An air outlet in the side wall of a rover's electronics box needs a cover that lets air out and keeps rain and thrown mud from driving straight in.

Take the middle of the outlet on the wall's outer face as datum, with x level, y up the wall and z outward. The outlet is a 20 mm hole. The box has five more 20 mm outlets, with louvred plugs, in its end walls. The wall has two more holes, 5 mm across, at (-10, -10) and (10, 10). It is formed plastic, nominally 2 mm thick, and may come out up to 0.3 thicker, all of it on the outside. It leans 6 degrees, top outward.

A tyre's tread passes close by, so keep within 5 mm of the wall. The inside of the wall is within reach during assembly. There is no load beyond mud and fingers. We need 100 a year.

I cover the hole with a 37 mm disc, 1.5 mm thick, drawn 2 mm off the wall and held by its screws at 1.7 to 1.9. A skirt closes the upper half of its edge, so air leaves downward only and most water running down the wall goes round it; a film can creep through the gap of up to 0.2 mm behind the skirt. The open half gives about 99 to 110 mm2 at the disc's edge, but the way there is narrower: from one end of the skirt to the other, close below the hole and less the lower post, it is about 35 mm wide and 1.7 to 1.9 high, or 59 to 66 mm2. That is about a fifth of the hole's 314, so this outlet throttles the air a good deal, and the five others must carry most of it.

A hundred small caps with a half skirt and posts suit PA12 printed from powder, with no tool. The whole cap stands at most 3.4 mm off the wall, inside the 5 mm.

Two 4.6 mm posts enter the wall's holes, with 1.7 mm pilots for 2.2 x 4.5 tapping screws driven from inside. Each screw needs a washer 6 mm across and 0.5 thick, as its 4.2 mm head alone would slip through the 5 mm hole. The pilots stop 0.8 mm short of the outer face, so they make no leak. Skirt and post shoulders start 0.3 mm off the nominal wall, to clear a thick one. The posts reach 2.2 mm below their shoulders, so a 2 mm wall keeps 0.2 of play.

The part in build123d (millimetres):

```python
"""Vent cap. Stands off the wall on a hood, so that air leaves downward only."""

from build123d import *

SIDES = (-1, 1)
TAPPING_PILOT = 1.7
LEAD_IN = 0.4
WALL = 2
WALL_OVER = 0.3  # room on the outside, where a formed wall comes out thicker
VENT_D = 37
VENT_T = 1.5
VENT_GAP = 2
VENT_POST_D, VENT_POST_PITCH = 4.6, 20


def rod(d, z0, z1, mode=Mode.ADD):
    with Locations((0, 0, (z0 + z1) / 2)):
        Cylinder(d / 2, abs(z1 - z0), mode=mode)


def bore(d, z0, z1):
    rod(d, z0, z1, Mode.SUBTRACT)


def level(builder, z):
    """The edges that lie at one height."""
    return builder.edges().filter_by(lambda e: abs(e.bounding_box().min.Z - z) + abs(e.bounding_box().max.Z - z) < 1e-3)


VENT_POSTS = [(side * VENT_POST_PITCH / 2, side * VENT_POST_PITCH / 2) for side in SIDES]

with BuildPart() as cap:
    rod(VENT_D, VENT_GAP, VENT_GAP + VENT_T)
    chamfer(level(cap, VENT_GAP + VENT_T), LEAD_IN)
    with BuildSketch(Plane.XY.offset(VENT_GAP)):
        Circle(VENT_D / 2 - 0.5)
        Circle(VENT_D / 2 - 2, mode=Mode.SUBTRACT)
        Rectangle(VENT_D, VENT_D, align=(Align.CENTER, Align.MAX), mode=Mode.SUBTRACT)
    extrude(amount=WALL_OVER - VENT_GAP)
    with Locations(*VENT_POSTS):
        rod(VENT_POST_D + 2, WALL_OVER, VENT_GAP)
        rod(VENT_POST_D, 0.1 - WALL, VENT_GAP)
        bore(TAPPING_PILOT, -WALL, VENT_GAP + 0.7)

result = cap.part
```
